This conductor guides a motor brush and is also the motor's terminal, carrying up to 2 A. Heights count from the shaft axis: the 2.8 x 2.4 mm brush runs on a commutator of 3.75 mm radius and wears by 3 mm, its 0.5 mm braid leaves one side at 8.4 mm when new, and its 2.2 mm spring bears outward at 13.0 mm, with brush and spring loaded from outside. The plastic holder has a seat 3.9 x 3.5 mm, centred 7.2 mm inside the motor's rear face, and a rear wall with a slot at 13.0 to 13.5 mm, 3.9 mm wide inside and 2.8 mm wide for the last 1.19 mm, up to an outer face that leans inward by 0.6 degrees and at the slot lies 0.11 mm inside the motor's rear face; behind it a 2.8 x 0.5 mm plug pushes or pulls with 50 N, or a wire is soldered on. Yearly need: 600,000.

The plug fixes a 0.5 mm thickness, so one brass strip of that gauge, stamped and folded, makes guide and terminal without a joint.

The folded box is 2.9 x 2.5 mm inside and leaves the brush 0.1 mm of play each way. It ends 0.65 mm above the commutator. A 0.8 mm slit lets the braid's root travel, and closes at 5.15 mm: that stops the brush after 3 mm of wear, and keeps it in when the holder is loose. The braid is welded to a lug beside the slit.

A tab 0.9 mm wide is bent over the mouth once brush and spring are in.

The terminal's shoulders bear on the step in the slot, at 50 N / (1.1 x 0.5 mm²) = 91 MPa. Spurs staked from its edges bear on the outside and take the push. The weakest section is at the solder eye, with 63 MPa.

The model, in CadQuery:

```python
"""Brush guide. y is the height above the shaft axis; z points into the motor, from the middle of the seat, 7.2 mm inside the motor's rear face."""

import math
import cadquery as cq

FIT_DRAFT = 0.6
TIGHT = 0.02  # a staked or sprung face presses so far into its mate
CATCH_Y = 2.5
BRUSH_AT = 7.2
GUIDE_T, GUIDE_BEND, GUIDE_W, GUIDE_L, GUIDE_TOP = 0.5, 0.4, 3.9, 3.5, 12.6
GUIDE_FOOT, GUIDE_SEAM = 4.4, 0.1
GUIDE_SLIT, RELIEF = 0.8, 0.4  # the rim is open at the seam and beside each bend
CAP_W, CAP_L = 0.9, 2.3  # tab that is bent over the spring once the brush is in
LUG_Y, LUG_W, LUG_END = 11.4, 1, 3  # the braid is welded to it
TAG_W, TAG_L, TAG_LEAD = 2.8, 7.5, 0.4  # tab 2.8 x 0.5, DIN 46244
EYE_W, EYE_L, EYE_AT = 1.2, 2, 2.6
SPUR_W, SPUR_L, SPUR_NOTCH = 0.6, 0.6, 0.3  # staked out of the tag's edges; they bear the plug's push
TAG_SHOULDER = 1.3  # in the holder the tag is as wide as the guide; its shoulders bear the plug's pull in line, 90 MPa at 50 N
TAG_Y = GUIDE_TOP + GUIDE_BEND
GUIDE_RIM = TAG_Y + GUIDE_T
CAP_BLANK = math.pi / 2 * (GUIDE_BEND + GUIDE_T / 2) + CAP_L
TAG_ROOT = -(GUIDE_L / 2 + GUIDE_BEND + 0.3)
TAG_TIP = -(BRUSH_AT + TAG_L)
BRUSH_WEAR = 3
BRAID_D = 0.5
BRAID_Y = 8.4
SLIT_END = BRAID_Y - BRAID_D / 2 - BRUSH_WEAR  # stops a worn brush, and keeps a new one in the loose holder


def lean(length, angle):
    return length * math.tan(math.radians(angle))


def polar(r, angle):
    return r * math.cos(math.radians(angle)), r * math.sin(math.radians(angle))


def both_sides(half):
    """An outline that is symmetric about its second axis, from the corners of one half."""
    return [*half, *((-u, v) for u, v in reversed(half))]


def level(y):
    """The plane across the brushes at y, with x and z as its axes; it faces down."""
    return cq.Workplane("XZ", origin=(0, y, 0))


def holder_back(y):
    """How far the holder's rear face lies inside the motor's, at a height y; it leans inward from CATCH_Y upward."""
    return lean(y - CATCH_Y, FIT_DRAFT)


def elbow(plane, at, width):
    """A quarter bend on top of the guide's wall, whose middle lies at `at` in the plane; it turns toward the plane's -x."""
    r0, r1 = GUIDE_BEND, GUIDE_BEND + GUIDE_T
    return (
        cq.Workplane(plane)
        .center(at - (GUIDE_BEND + GUIDE_T / 2), GUIDE_TOP)
        .moveTo(r0, 0)
        .lineTo(r1, 0)
        .threePointArc(polar(r1, 45), (0, r1))
        .lineTo(0, r0)
        .threePointArc(polar(r0, 45), (r0, 0))
        .close()
        .extrude(width / 2, both=True)
    )


staked = True

corner = GUIDE_BEND + GUIDE_T
flat_x, flat_z = GUIDE_W / 2 - corner, GUIDE_L / 2 - corner
height = GUIDE_RIM - GUIDE_FOOT

bore = (
    level(GUIDE_RIM)
    .rect(GUIDE_W - 2 * GUIDE_T, GUIDE_L - 2 * GUIDE_T)
    .extrude(height)
    .edges("|Y")
    .fillet(GUIDE_BEND)
)
seam = level(GUIDE_RIM).rect(GUIDE_SEAM, GUIDE_L, centered=(True, False)).extrude(height)
slit = cq.Workplane(origin=(0, SLIT_END, 0)).box(GUIDE_SLIT, GUIDE_RIM, GUIDE_L, centered=(True, False, False))
guide = (
    level(GUIDE_RIM)
    .rect(GUIDE_W, GUIDE_L)
    .extrude(height)
    .edges("|Y")
    .fillet(corner)
    .cut(bore)
    .cut(seam)
    .cut(slit)
)

# Reliefs beside the bends of tag and cap, and their roots
reliefs = (
    level(GUIDE_TOP - RELIEF / 2)
    .polyline([(-GUIDE_W, -GUIDE_L), (GUIDE_W, -GUIDE_L), (GUIDE_W, flat_z), (0, flat_z), (0, -flat_z), (-GUIDE_W, -flat_z)])
    .close()
    .extrude(-GUIDE_L)
)
roots = (
    level(GUIDE_TOP)
    .moveTo(0, -(GUIDE_L - GUIDE_T) / 2)
    .rect(2 * flat_x, GUIDE_T)
    .moveTo((GUIDE_W - GUIDE_T) / 2, 0)
    .rect(GUIDE_T, CAP_W)
    .extrude(RELIEF)
)
guide = guide.cut(reliefs).union(roots)

# A strip of one front flap stays straight, as the lug for the braid
lug_gap = cq.Workplane(origin=(-GUIDE_W, LUG_Y, flat_z - RELIEF / 2)).box(
    GUIDE_W, LUG_W + 2 * RELIEF, GUIDE_L, centered=(False, True, False)
)
lug = cq.Workplane(origin=(-GUIDE_W / 2, LUG_Y, 0)).box(GUIDE_T, LUG_W, LUG_END, centered=(False, True, False))
guide = guide.cut(lug_gap).union(lug)

# Cap over the spring; it stands upright until the brush is in
if staked:
    cap = cq.Workplane(origin=(flat_x - CAP_L, TAG_Y, 0)).box(CAP_L, GUIDE_T, CAP_W, centered=(False, False, True))
    guide = guide.union(elbow("XY", (GUIDE_W - GUIDE_T) / 2, CAP_W)).union(cap)
else:
    cap = cq.Workplane(origin=(GUIDE_W / 2 - GUIDE_T, GUIDE_TOP, 0)).box(
        GUIDE_T, CAP_BLANK, CAP_W, centered=(False, False, True)
    )
    guide = guide.union(cap)

# Tag: shoulders and spurs clamp the holder's rear wall between them
shoulder, face = TAG_SHOULDER - BRUSH_AT, holder_back(TAG_Y + GUIDE_T / 2) + TIGHT - BRUSH_AT
wide = [(flat_x, TAG_ROOT), (GUIDE_W / 2, TAG_ROOT - corner), (GUIDE_W / 2, shoulder), (TAG_W / 2, shoulder)]
edge = [
    (TAG_W / 2, face),
    (TAG_W / 2 + SPUR_W, face),
    (TAG_W / 2 + SPUR_W, face - SPUR_L),
    (TAG_W / 2 - SPUR_NOTCH, face - SPUR_L),
    (TAG_W / 2, face - SPUR_L * (1 + 2 * SPUR_W / SPUR_NOTCH)),
]
half = [
    (flat_x, -GUIDE_L / 2 - GUIDE_BEND),
    *wide,
    *(edge if staked else []),
    (TAG_W / 2, TAG_TIP + TAG_LEAD),
    (TAG_W / 2 - TAG_LEAD, TAG_TIP),
]
tag = (
    level(TAG_Y)
    .polyline(both_sides(half))
    .close()
    .moveTo(0, TAG_TIP + EYE_AT)
    .slot2D(EYE_L, EYE_W, 90)
    .extrude(-GUIDE_T)
)
guide = guide.union(elbow("ZY", -(GUIDE_L - GUIDE_T) / 2, 2 * flat_x)).union(tag)

result = guide
```
